Design the upper roof panel for the gazebo's long side. The slope is 25°. Datum: the middle of its lower row of bolts, y up the slope.

- Lower bolts: M6 at x = ±175, ±575 and ±975, y = 0, into a flat steel lip.
- Side bolts: M6 at x = ±872, y = 205 and x = ±510, y = 605, into lugs on the hips.
- Hip lines: x = ±(1,095 − 0.906 y). The next slope's panel starts there, and a cap covers 46 mm either side.
- It also rests on a purlin at y = 385 and on an upstand at y = 764. The ridge cap covers everything above y = 679.
- The ribbed panels below end at y = 75, under this one, and their water must run on outside.

Snow is 0.5 kPa on plan. The frame may be a millimetre out. It should match a painted roof. 4,000 a year.

Its edges lie under caps or over the ribbed panels, so a flat sheet will do, and the hip caps can stand on it without notches. I use galvanised steel, laser-cut and then painted.

The supports are up to 385 mm apart. Snow presses square to the slope with 0.5 × cos² 25° = 0.41 kPa. In 0.8 mm sheet that bends to about 71 MPa. In 0.6 mm it would be 127 MPa, close to the 140 MPa at which such soft steel may yield.

The outline is a trapezium, 2,197 mm wide at the bottom, 765 mm at the top and 790 mm up the slope. The slanting edges stop 7 mm from the hip lines, so neighbouring panels can't touch, and the caps hide the gap. The lower edge is 15 mm below its bolts, which makes a lap of 90 mm over the ribbed panels. The top edge passes the upstand by 11 mm.

All ten holes are 9 mm for M6 bolts, to allow for a frame that is slightly out. The corners are rounded to 3 mm.

CAD program (CadQuery, mm):

```python
"""Smooth panel long.

The origin lies 35 mm up the slope from the middle of the lower row of bolts, and 15 mm under the sheet.
v runs up the slope from the eave, w square out from the top of the rafters.
"""

from math import cos, radians, sin, sqrt
import cadquery as cq

LENGTH, WIDTH = 4250, 3650
PITCH = 25
EAVE_R = 1935
SMOOTH_V, SMOOTH_W, SMOOTH_BOLT_V = (1250, 2040), 15, 1265
SMOOTH_BOLT_X = {"long": (175, 575, 975), "short": (225, 675)}
PANEL_GAP = 7
LUG_V = {"Lower": (110, 440, 770, 1100), "Upper": (1470, 1870)}
LUG_GAP = 26
RING_V = 1300
SMOOTH_T = 0.8
PANEL_HOLE = 9
RIDGE = (LENGTH - WIDTH) / 2
SIN, COS = sin(radians(PITCH)), cos(radians(PITCH))
EXTRA = {"long": RIDGE, "short": 0}
HANDS = {-1: "left", 1: "right"}


def reach(v, w=0, gap=0):
    """Half the width of a short slope at v and w, to a gap beside the hip."""
    return EAVE_R - v * COS + w * SIN - gap * sqrt(2)


def smooth_bolts(size):
    return [(s * x, SMOOTH_BOLT_V - RING_V) for s in HANDS for x in SMOOTH_BOLT_X[size]]


size = "long"

half = [(EXTRA[size] + reach(v, SMOOTH_W, PANEL_GAP), v - RING_V) for v in SMOOTH_V]
lugs = [(s * (EXTRA[size] + reach(v, SMOOTH_W, LUG_GAP)), v - RING_V) for v in LUG_V["Upper"] for s in HANDS]

result = (
    cq.Workplane("XY", origin=(0, 0, SMOOTH_W))
    .polyline(half + [(-x, y) for x, y in reversed(half)])
    .close()
    .extrude(SMOOTH_T)
    .edges("|Z")
    .fillet(3)
    .faces(">Z")
    .workplane(origin=(0, 0, 0))
    .pushPoints(smooth_bolts(size) + lugs)
    .hole(PANEL_HOLE)
)
```
